Design the cable-end cover of a 52 mm robot joint, which also steadies a turning 8 mm tube and cools six transistors. From its seat on the body, heights counting outwards, the tube, whose 6 mm bore must stay open, ends at 4.5 mm in an 8 × 12 × 3.5 bearing; the transistors' tops lie at -0.3 mm in a 12.9 × 7.5 field centred 15.9 mm from the axis at 90°, under a soft 1.5 mm thermal pad; a 49 mm bore lies from -4 to 0 mm, and two M2.5 threads on a 43 circle (30° and 210°) start at -4 mm. The transistors' board, 46 mm across and cut back to 4.3 mm from the screws' axes, lies from -2.5 to -1.3 mm; its plugs and screw heads reach 0.7 mm. A strain relief made for a 4.6 mm hole in a 2.5 mm wall leaves at radius 20.3, 180°, a status lamp shines at radius 20, 0°, and a 2 mm dowel at radius 23.4, 270°, stands up to -0.5 mm. It may rise 10 mm and be 52 mm wide; 1,200 a year.

Cooling and a true bearing seat call for metal, so the cap is turned from 6061-T6, milled inside and black anodised. The 48.95 mm spigot and the 12.03 mm bearing seat are cut in one chucking.

A 15 mm wide rib runs from the centre to the rim. It holds the bearing and comes down to 1 mm above the seat, so 1.3 mm is left over the transistors and the 1.5 mm pad is squeezed by 0.2. Elsewhere, except at the two screw lugs, the hollow goes up to a roof that is 2.5 mm thick where the strain relief sits.

The spigot's foot stops 0.15 mm short of the threaded lugs, so the screws always clamp the seat. Their heads sink 3.2 mm. A 2.5 mm notch for the dowel lets the cap on one way only, with its window over the lamp. A 7 × 2 mm pocket with a 1.5 mm window takes a light guide.

The part in FreeCAD (millimetres):

```python
"""Rear cap, its outside up: the seat on the body is at z = 62.5, and 0 degrees is along +X."""

import math

import FreeCAD as App
import Part
from FreeCAD import Vector

PILOT_PLAY = 0.05       # the spigot in its bore, on the diameter
SLIP = 0.03             # the tube bearing in its seat, on the diameter; it is bonded in with retaining compound
LEAD_IN = 0.3
BREAK = 0.15
BODY_D = 52
Z_CAP = 62.5
Z_TOP = 68.5
CAP_CHAMFER, RECESS_D, RECESS_DEEP, CAP_BORE_D = 1.2, 20.4, 0.3, 6.3
CAP_PCD, CAP_SCREW_AT, CAP_SINK_D, CAP_SINK_DEEP = 43, 30, 5.6, 3.2
LAMP_X, LAMP_L, LAMP_W = 20, 7, 2
EXIT_X, EXIT_D = -20.3, 4.6
CLEAR = {1.6: 1.8, 2: 2.2, 2.5: 2.7}
DOWEL_D = 2
Z_TUBE_END = 67
TUBE_BEARING = (8, 12, 3.5)
BOARD_ROOM_D = 49
Z_LUG = 58.5
REAR_DOWEL_Y = -23.4
KEY_NOTCH_W = 2.5
Z_KEY_NOTCH = 62.3
LUG_R = 3.8
ROOM_CORNER = 2.5
Z_CAP_FOOT = Z_LUG + 0.15       # clear of the threaded lugs, so that the screws always clamp the seat
CAP_ROOM_D, RIB_W, Z_RIB, Z_ROOF, RELIEF_D, RELIEF_DEEP = 47, 15, 63.5, 66, 10.4, 0.4
GUIDE_T, WINDOW_D = 1.5, 1.5


def polar(r, angle):
    return Vector(r * math.cos(math.radians(angle)), r * math.sin(math.radians(angle)), 0)


def circle_of(pcd, count, first=0):
    return [polar(pcd / 2, first + 360 * k / count) for k in range(count)]


CAP_HOLES = circle_of(CAP_PCD, 2, CAP_SCREW_AT)


def profile(outside, inside):
    """Closed half section of a turned piece, from rising corners (diameter, z) or (diameter, z, chamfer)."""
    corners = outside + inside[::-1]
    points = [Vector(c[0] / 2, 0, c[1]) for c in corners]
    cut = []
    for k, (corner, here) in enumerate(zip(corners, points)):
        if len(corner) > 2:
            for p in (points[k - 1], points[(k + 1) % len(points)]):
                cut.append(here + (p - here).normalize() * corner[2])
        else:
            cut.append(here)
    return Part.Face(Part.makePolygon(cut + [cut[0]]))


def arc(start, middle, end):
    return Part.Arc(start, middle, end).toShape()


def line(start, end):
    return Part.LineSegment(start, end).toShape()


def corner_arc(start, centre, end):
    """The short arc about centre, from start to end."""
    middle = centre + (start + end - centre * 2).normalize() * (start - centre).Length
    return arc(start, middle, end)


def wall(d, first, last):
    return arc(polar(d / 2, first), polar(d / 2, (first + last) / 2), polar(d / 2, last))


def lug_swing(d, lug, corner):
    """Angle from the middle of a lug to the end of its rounded corner on the room's wall."""
    a, b, c = d / 2 - corner, CAP_PCD / 2, lug + corner
    return math.degrees(math.acos((a * a + b * b - c * c) / (2 * a * b)))


def lug_edges(d, lug, corner, angle):
    """The way round one lug, with a rounded corner on each side."""
    swing = lug_swing(d, lug, corner)
    at = polar(CAP_PCD / 2, angle)
    before = polar(d / 2 - corner, angle - swing)
    after = polar(d / 2 - corner, angle + swing)
    start = at + (before - at) * (lug / (lug + corner))
    end = at + (after - at) * (lug / (lug + corner))
    return [
        corner_arc(polar(d / 2, angle - swing), before, start),
        arc(start, polar(CAP_PCD / 2 - lug, angle), end),
        corner_arc(end, after, polar(d / 2, angle + swing)),
    ]


def room_outline(d, lug, corner):
    """A round room less the two lugs of the cap screws."""
    swing = lug_swing(d, lug, corner)
    first, second = CAP_SCREW_AT, CAP_SCREW_AT + 180
    edges = lug_edges(d, lug, corner, first)
    edges.append(wall(d, first + swing, second - swing))
    edges += lug_edges(d, lug, corner, second)
    edges.append(wall(d, second + swing, first + 360 - swing))
    return Part.Face(Part.Wire(edges))


def cap_room_outline():
    """The cap's hollow, less the rib that carries the tube bearing and cools the transistors."""
    d, lug, corner = CAP_ROOM_D, LUG_R, ROOM_CORNER
    swing = lug_swing(d, lug, corner)
    first, second = CAP_SCREW_AT, CAP_SCREW_AT + 180
    half = RIB_W / 2
    rib_at = math.degrees(math.acos((half + corner) / (d / 2 - corner)))
    right = polar(d / 2 - corner, rib_at)
    left = polar(d / 2 - corner, 180 - rib_at)
    right_top, left_top = Vector(half, right.y, 0), Vector(-half, left.y, 0)

    edges = lug_edges(d, lug, corner, first)
    edges += [
        wall(d, first + swing, rib_at),
        corner_arc(polar(d / 2, rib_at), right, right_top),
        line(right_top, Vector(half, 0, 0)),
        arc(Vector(half, 0, 0), Vector(0, -half, 0), Vector(-half, 0, 0)),
        line(Vector(-half, 0, 0), left_top),
        corner_arc(left_top, left, polar(d / 2, 180 - rib_at)),
        wall(d, 180 - rib_at, second - swing),
    ]
    edges += lug_edges(d, lug, corner, second)
    edges.append(wall(d, second + swing, first + 360 - swing))
    return Part.Face(Part.Wire(edges))


def slot_outline(x, length, width):
    r = width / 2
    x1, x2 = x - length / 2 + r, x + length / 2 - r
    return Part.Face(Part.Wire([
        line(Vector(x1, -r, 0), Vector(x2, -r, 0)),
        arc(Vector(x2, -r, 0), Vector(x2 + r, 0, 0), Vector(x2, r, 0)),
        line(Vector(x2, r, 0), Vector(x1, r, 0)),
        arc(Vector(x1, r, 0), Vector(x1 - r, 0, 0), Vector(x1, -r, 0)),
    ]))


def prism(outline, z_low, z_high):
    return outline.translated(Vector(0, 0, z_low)).extrude(Vector(0, 0, z_high - z_low))


def drill(at, d, z_low):
    """A hole from the top of the cap down to z_low."""
    return Part.makeCylinder(d / 2, Z_TOP - z_low, Vector(at.x, at.y, z_low))


CAP_TURNED_D = CAP_PCD - 2 * LUG_R - 1.4
CAP_SEAT_D = TUBE_BEARING[1] + SLIP if False else TUBE_BEARING[1] + SLIP
Z_GUIDE = Z_TOP - GUIDE_T
REAR_CAP = profile(
    [(BOARD_ROOM_D - PILOT_PLAY, Z_CAP_FOOT, LEAD_IN), (BOARD_ROOM_D - PILOT_PLAY, Z_CAP), (BODY_D, Z_CAP, BREAK), (BODY_D, Z_TOP, CAP_CHAMFER)],
    [(CAP_TURNED_D, Z_CAP_FOOT), (CAP_TURNED_D, Z_RIB), (CAP_SEAT_D, Z_RIB, LEAD_IN), (CAP_SEAT_D, Z_TUBE_END), (RELIEF_D, Z_TUBE_END),
     (RELIEF_D, Z_TUBE_END + RELIEF_DEEP), (CAP_BORE_D, Z_TUBE_END + RELIEF_DEEP), (CAP_BORE_D, Z_TOP - RECESS_DEEP, BREAK),
     (RECESS_D, Z_TOP - RECESS_DEEP), (RECESS_D, Z_TOP)])

cap = REAR_CAP.revolve(Vector(0, 0, 0), Vector(0, 0, 1), 360)
cap = cap.cut(prism(room_outline(CAP_ROOM_D, LUG_R, ROOM_CORNER), Z_CAP_FOOT, Z_RIB))
cap = cap.cut(prism(cap_room_outline(), Z_RIB, Z_ROOF))
cap = cap.cut(Part.makeBox(KEY_NOTCH_W, 2 * DOWEL_D, Z_KEY_NOTCH - Z_CAP_FOOT,
                           Vector(-KEY_NOTCH_W / 2, REAR_DOWEL_Y - DOWEL_D, Z_CAP_FOOT)))
for hole in CAP_HOLES:
    cap = cap.cut(drill(hole, CAP_SINK_D, Z_TOP - CAP_SINK_DEEP))
    cap = cap.cut(drill(hole, CLEAR[2.5], Z_CAP_FOOT))
cap = cap.cut(drill(Vector(EXIT_X, 0, 0), EXIT_D, Z_ROOF))
cap = cap.cut(prism(slot_outline(LAMP_X, LAMP_L, LAMP_W), Z_GUIDE, Z_TOP))
cap = cap.cut(drill(Vector(LAMP_X, 0, 0), WINDOW_D, Z_ROOF))

result = cap.removeSplitter()
Part.show(result)
```
